This piece joins two frame beams, a rotor arm's fork and a landing leg at each corner of a cargo drone.

Datum: middle of the rail's section, beside the arm's hinge; x outward, y toward midships, z up.

- Rail: 30 x 50 mm box, 2 mm wall, starts at y = 30. Crossbeam: same box, centred on y = 5, starts at x = -15. Both have holes for M5 screws above and below, on their middle line, 9 and 27 mm from the end.
- Fork: flat seat at x = 15; M8 screws at y = -50 and 18, 17 mm above and below its middle. That lies at z = 35 in front, -35 at the rear.
- Leg: under z = -73; M6 at x = 6, y = 4 and -44.
- Trays: M5 at y = -58, x = 6, z = ±35.
- Leads pass from the fork at y = -25 inward, and along the rail.
- Load: 440 N upward, 692 mm outboard and 517 mm endward.
- Outdoors. 1200 a year; tooling for one shape, though corners are mirrored.

The corners differ in hand, and the fork sits high in front and low at the rear, so I make the upper and lower halves alike and turn the block over for the other hand. One wax die then serves all 1200. It is investment cast in A356, heat treated, machined at its seats and spigots, and painted.

The load gives 440 x 0.677 = 298 N m at the fork's seat. Over screw rows 34 mm apart, that is 4.4 kN a screw, well under the 14 kN that an M8 holds at 22 N m. The load also acts 501 mm endward of the screws' middle, and twists the fork on its seat with 440 x 0.501 = 220 N m. The four screws lie 38 mm from that middle, and at a friction of 0.15 they hold 4 x 14 x 0.15 x 38 = 319 N m. The M8 threads get at least 18 mm of metal.

Above and below the beams the block thins to an 18 mm wing, blended in with 10 mm radii. Spigots of 25.5 x 45.5 mm, 36 mm long, leave 0.25 mm all round for epoxy, and M5 threads lock each beam. Both spigots are hollow. The crossbeam's pocket stops 15 mm behind the seat, which stays whole there. A 20 mm duct runs on into the rail.

The model, in build123d:

```python
"""Corner block. Joins rail, crossbeam, fork and leg. Its upper and lower half are alike, so one piece serves all four corners. x outward, y along the rail."""

import math
from build123d import *

PIN_Y = 248
ARM_STEP = 35  # front arms lie this far above the rails' middle, rear arms as far below
PITCH = {3: 0.5, 4: 0.7, 5: 0.8, 6: 1, 8: 1.25, 10: 1.5}
TAP_DRILL = {3: 2.5, 4: 3.3, 5: 4.2, 6: 5, 8: 6.8}
WIDE_LEAD_IN = 1
CAST_R = 1
BEAM_W, BEAM_H, BEAM_WALL = 30, 50, 2  # box section of rails and crossbeams, wall
BLOCK_OUT, BLOCK_IN, BLOCK_HALF = -58, 30, 73  # corner block: its ends along the rail, from the hinge, and half its height
WING_T, WING_FILLET = 18, 10  # the block above and below the beams, and the blend at its root
WING_X = (BEAM_W - WING_T) / 2
SPIGOT_L, SPIGOT_PLAY, SPIGOT_SCREWS = 36, 0.5, (9, 27)  # epoxy fills the play
CROSS_OFFSET = 5  # the crossbeam lies this far inboard of the hinges
DUCT_D, SPIGOT_POCKET = 20, (20.5, 28, 6.5)  # cable way through block and rail, and the hollow of each spigot
WINDOW_Y, WINDOW_Z, WINDOW = -25, 39, (26, 48, 6.5)  # cable way through the block
FORK_BOLTS = [(y, z) for y in (-50, 18) for z in (-17, 17)]
FORK_THREAD = 20
LEG_Y = 268
LEG_SCREW = 24
X, Y, Z = Vector(1, 0, 0), Vector(0, 1, 0), Vector(0, 0, 1)
PLAN, SIDE, END = Plane.XY, Plane.YZ, Plane.XZ  # sketches in (x, y) along z; in (y, z) along x; in (x, z) along -y
CUT = Mode.SUBTRACT


def outline(points):
    """A flat face through corners (x, y), or (x, y, radius) where a corner is rounded."""
    spots, corners = [Vector(p[0], p[1]) for p in points], []
    for k, (p, here) in enumerate(zip(points, spots)):
        if len(p) < 3 or p[2] <= 0:
            corners.append([here])
            continue
        back, on = (spots[k - 1] - here).normalized(), (spots[(k + 1) % len(spots)] - here).normalized()
        half = math.radians(back.get_angle(on)) / 2
        corners.append([here + back * (p[2] / math.tan(half)), here + (back + on).normalized() * (p[2] / math.sin(half) - p[2]), here + on * (p[2] / math.tan(half))])
    edges = []
    for corner, following in zip(corners, corners[1:] + corners[:1]):
        if len(corner) == 3:
            edges.append(Edge.make_three_point_arc(*corner))
        if (following[0] - corner[-1]).length > 1e-6:
            edges.append(Edge.make_line(corner[-1], following[0]))
    return Face(Wire(edges))


def pane(x, y, w, h, r=0):
    return [(x + i * w / 2, y + j * h / 2, r) if r else (x + i * w / 2, y + j * h / 2) for i, j in ((-1, -1), (1, -1), (1, 1), (-1, 1))]


def slab(shape, start, end, plane=PLAN):
    """An outline or face drawn out along its plane's normal."""
    face = shape if isinstance(shape, Face) else outline(shape)
    return Solid.extrude(face.moved(plane.offset(start).location), plane.z_dir * (end - start))


def pad(shapes, start, end, plane=PLAN, mode=Mode.ADD):
    """Extrudes outlines onto, or out of, the part that is being built."""
    faces = [(s if isinstance(s, Face) else outline(s)).moved(plane.offset(start).location) for s in shapes]
    extrude(faces, amount=abs(end - start), dir=plane.z_dir * math.copysign(1, end - start), mode=mode)


def cell(shape, mouth, floor, plane=PLAN):
    """The room of a cast pocket, whose floor has round corners."""
    room = slab(shape, mouth, floor, plane)
    return room.fillet(CAST_R, room.faces().sort_by(Axis(plane.origin, plane.z_dir * (floor - mouth)))[-1].edges())


def rod(at, way, d, length, end_d=None):
    plane = Plane(at, z_dir=way)
    return Solid.make_cylinder(d / 2, length, plane) if end_d is None else Solid.make_cone(d / 2, end_d / 2, length, plane)


def drill(points, way, d, depth):
    add([rod(p, way, d, depth) for p in points], mode=CUT)


def tap(points, way, size, depth):
    """Blind tapped holes, drilled three pitches deeper than their thread."""
    drill(points, way, size, depth)
    drill(points, way, TAP_DRILL[size], depth + 3 * PITCH[size])


SPIGOT_W, SPIGOT_H = BEAM_W - 2 * BEAM_WALL - SPIGOT_PLAY, BEAM_H - 2 * BEAM_WALL - SPIGOT_PLAY
BLOCK_WINDOWS = [(WINDOW_Y, WINDOW_Z, *WINDOW), (1, 49, 16, 14, 6.5)]  # the cable way, and a relief that stays clear of the wing's root
SPIGOT_HOLES = [(0, BLOCK_IN + s) for s in SPIGOT_SCREWS] + [(-BEAM_W / 2 - s, CROSS_OFFSET) for s in SPIGOT_SCREWS]
LEG_HOLES = [(WING_X, PIN_Y - LEG_Y + s * LEG_SCREW) for s in (1, -1)]


def block_casting(stock=0):
    """With stock on the fork's seat, on the seats of the leg and round both spigots."""
    side, w, h = BEAM_W / 2, SPIGOT_W + 2 * stock, SPIGOT_H + 2 * stock
    middle, length = (BLOCK_OUT + BLOCK_IN) / 2, BLOCK_IN - BLOCK_OUT
    with BuildPart() as block:
        pad([pane(middle, 0, length, 2 * (BLOCK_HALF + stock), 8)], side - WING_T, side + stock, SIDE)
        pad([pane(middle, 0, length, BEAM_H)], -side, side, SIDE)
        fillet([edge for edge in block.edges().filter_by(Axis.Y) if abs(edge.center().X - side + WING_T) < 0.01 and abs(edge.center().Z) < BEAM_H], WING_FILLET)
        pad([pane(0, 0, w, h, 2)], -BLOCK_IN, -BLOCK_IN - SPIGOT_L, END)
        pad([pane(CROSS_OFFSET, 0, w, h, 2)], -side, -side - SPIGOT_L, SIDE)
        pad([pane(y, s * z, *size) for y, z, *size in BLOCK_WINDOWS for s in (1, -1)], -side, side + stock, SIDE, CUT)
        pad([pane(0, 0, *SPIGOT_POCKET)], -BLOCK_IN, -BLOCK_IN - SPIGOT_L, END, CUT)
        add(cell(pane(CROSS_OFFSET, 0, *SPIGOT_POCKET), -side - SPIGOT_L, 0, SIDE), mode=CUT)
    return block.part


casting = block_casting()
with BuildPart() as block:
    add(casting)
    chamfer([*block.faces().sort_by(Axis.Y)[-1].outer_wire().edges(), *block.faces().sort_by(Axis.X)[0].outer_wire().edges()], WIDE_LEAD_IN)
    drill([(0, BLOCK_OUT, 0)], Y, DUCT_D, BLOCK_IN - BLOCK_OUT)
    tap([(BEAM_W / 2, y, s * ARM_STEP + z) for y, z in FORK_BOLTS for s in (1, -1)], -X, 8, FORK_THREAD)
    drill([(x, y, SPIGOT_H / 2) for x, y in SPIGOT_HOLES], -Z, 5, SPIGOT_H)
    for s in (1, -1):
        tap([(x, y, s * BLOCK_HALF) for x, y in LEG_HOLES], -Z * s, 6, 10)
    tap([(WING_X, BLOCK_OUT, s * ARM_STEP) for s in (1, -1)], Y, 5, 12)

result = block.part
```
